The palm of a robotic hand stands on this piece, which tilts 20° each way about an axle. Datum: the axle's axis along x, z up, y rearward; mm.
- Palm: flat face at z 20.8, 68 × 37 (y −20 to 17), with a 3 mm bevel behind it. Pegs, 4 diameter × 3, at (−25, −6) and (25, 6); their distance may be 0.3 out. M3 inserts at (±12, ±11). Leads leave at (−23, 8) through a 9 mm hole.
- Two brass gear sectors, 4 thick, inner faces x ±30.5: tang 14 wide up to z 7, flaring to 24.6 wide at z −23. They go in from below.
- Axle screw, from the left: head 9 × 4 on the left sector; its M4 end stands 3 out of the right one.
- Fixed clamp inside: 60.4 long, 19.2 deep, up to z 7.
- Stops: fixed 20° bevels at x 30.5–40.5 meet a flat underside at z −21.6.
- Peak torque 2.5 N·m.

I make this a tapered PLA shell, 90 × 46 mm at the foot and 72 × 40 mm under the palm. The walls are 2.6 mm and the top is 4 mm thick. The middle is hollow so that it can swing round the clamp; the ends stay solid, because the sectors turn the hand there.

Each sector slides up into a pocket with 0.1 mm a side for epoxy, and the tang's flanks carry the torque. The axle goes in through a 9.2 mm bore on the left that buries its head.

Two round peg holes would bind if the pegs' distance is 0.3 mm out. So one peg has a 4.3 mm hole and the other a slot 5.8 mm long that points at the first. The four M3 screws go up from inside through 3.6 mm holes.

It is printed upside down on its top face. The pockets then stand upright and the stop face comes out on top, free of supports.

The part in build123d (millimetres):

```python
"""Upper wrist. Here z counts from the foot of the whole wrist: the axle's axis, the brief's datum, lies at TILT_Z = 93.2."""

import math
from build123d import *

PLAY = 0.3  # between printed faces
SNUG = 0.1  # a side, round the axle screw's head and tip
BOND = 0.1  # a side, for glue
LEAD_IN = 0.5
FAR = 300  # length of a cut that goes right through
M2, M3 = 2, 3
COARSE = {M2: 2.6, M3: 3.6}  # clearance holes to ISO 273 coarse; the M3 one is for the screws into the palm
TILT_MOTOR_Z = 63.6
WAY_D = 9
MODULE = 0.8
PINION_TEETH = 10
SECTOR_TEETH = 64
SHIFT = 0.4
TILT_Z = TILT_MOTOR_Z + MODULE * (PINION_TEETH + SECTOR_TEETH) / 2
SECTOR_R = MODULE * (SECTOR_TEETH / 2 + 1 - SHIFT)
SECTOR_T, SECTOR_CUT, TANG = 4, 10, 7  # thickness, teeth that it has, and its tang's half width and height over the axle
SECTOR_ARC = 360 * SECTOR_CUT / SECTOR_TEETH
AXLE_L = 65
AXLE_HEAD = (9, 4, 2.5)
AXLE_THREAD = 4
AXLE_THREAD_L = 7
SECTOR_X = (AXLE_L - SECTOR_T) / 2  # the sectors' inner faces
UPPER_Z, PALM_Z = 71.6, 114
UPPER_FOOT, UPPER_HEAD = (90, 46), (72, 40)
UPPER_WALL, UPPER_LID = 2.6, 4
WRIST_PEGS = [(-25, -6), (25, 6)]
PEG_SLOT = 1.5  # the second peg's travel in its slot
WRIST_SCREWS = [(x, y) for x in (-12, 12) for y in (-11, 11)]
PALM_WAY = (-23, 8)  # the leads' way out of the palm
PEG_D = 4
SECTORS = [Pos(way * SECTOR_X, 0, TILT_Z) * Rot(90, 0, 0) * Rot(0, way * 90, 0) for way in (-1, 1)]


def block(x, y, z):
    """A box between three pairs of limits."""
    with BuildPart() as box:
        with Locations((min(x), min(y), min(z))):
            Box(abs(x[1] - x[0]), abs(y[1] - y[0]), abs(z[1] - z[0]), align=Align.MIN)
    return box.part


def rod(d, start, end):
    with BuildPart() as bar:
        with BuildSketch(Plane(start, z_dir=Vector(end) - Vector(start))):
            Circle(d / 2)
        extrude(amount=(Vector(end) - Vector(start)).length)
    return bar.part


def bore(d, start, end, both=False):
    """A hole with a lead-in at its start, or at both ends."""
    length, r = (Vector(end) - Vector(start)).length, d / 2
    far_end = [(r, length - LEAD_IN), (r + LEAD_IN, length)] if both else [(r, length)]
    with BuildPart() as hole:
        with BuildSketch(Plane.XZ):
            Polygon((0, 0), (r + LEAD_IN, 0), (r, LEAD_IN), *far_end, (0, length), align=None)
        revolve(axis=Axis.Z)
    return Plane(start, z_dir=Vector(end) - Vector(start)).location * hole.part


def sector_corners():
    """The right side of a sector's blank, from the end of its toothed arc to the top of its tang."""
    edge = math.radians(SECTOR_ARC / 2)
    return [(SECTOR_R * math.sin(edge), -SECTOR_R * math.cos(edge)), (TANG, -TANG / math.tan(edge)), (TANG, TANG - 1), (TANG - 1, TANG)]


def sector_blank():
    right = sector_corners()
    left = [(-x, y) for x, y in reversed(right)]
    with BuildSketch() as blank:
        with BuildLine():
            Polyline(*right, *left)
            ThreePointArc(left[-1], (0, -SECTOR_R), right[0])
        make_face()
    return blank.sketch


def wrist_taper(wall):
    with BuildPart() as taper:
        for z, (w, d) in ((UPPER_Z, UPPER_FOOT), (PALM_Z, UPPER_HEAD)):
            with BuildSketch(Plane.XY.offset(z)):
                SlotOverall(w - 2 * wall, d - 2 * wall)
        loft()
    return taper.part


lid, outer = PALM_Z - UPPER_LID, SECTOR_X + SECTOR_T
first, second = WRIST_PEGS
peg_line = math.degrees(math.atan2(second[1] - first[1], second[0] - first[0]))
with BuildPart() as room:  # the ends stay solid, for the sectors
    add(wrist_taper(UPPER_WALL))
    add(block((-SECTOR_X, SECTOR_X), (-FAR, FAR), (UPPER_Z, lid)), mode=Mode.INTERSECT)
with BuildPart() as upper:
    add(wrist_taper(0))
    add(room.part, mode=Mode.SUBTRACT)
    for place in SECTORS:  # a sector slides up into its pocket; the tang's flanks carry the torque
        with BuildSketch(Plane(place)):
            add(sector_blank())
            offset(amount=BOND, kind=Kind.INTERSECTION)
        extrude(amount=SECTOR_T + BOND, mode=Mode.SUBTRACT)
    # the axle goes in from the left; its head and its tip lie in the walls
    add(bore(AXLE_HEAD[0] + 2 * SNUG, (-UPPER_FOOT[0] / 2, 0, TILT_Z), (-outer, 0, TILT_Z)), mode=Mode.SUBTRACT)
    add(rod(AXLE_THREAD + 2 * SNUG, (outer, 0, TILT_Z), (SECTOR_X + AXLE_THREAD_L + 0.8, 0, TILT_Z)), mode=Mode.SUBTRACT)
    # the palm's first peg locates it in a round hole; the second clocks it in a slot that points at the first
    add(bore(PEG_D + PLAY, (*first, PALM_Z), (*first, lid)), mode=Mode.SUBTRACT)
    for z, gap in ((PALM_Z, LEAD_IN), (PALM_Z - LEAD_IN, 0), (lid, 0)):
        with BuildSketch(Plane.XY.offset(z)):
            with Locations(second):
                SlotCenterToCenter(PEG_SLOT, PEG_D + PLAY + 2 * gap, rotation=peg_line)
    loft(ruled=True, mode=Mode.SUBTRACT)
    for x, y in WRIST_SCREWS:
        add(rod(COARSE[M3], (x, y, lid), (x, y, PALM_Z)), mode=Mode.SUBTRACT)
    add(rod(WAY_D, (*PALM_WAY, lid), (*PALM_WAY, PALM_Z)), mode=Mode.SUBTRACT)

result = upper.part
```
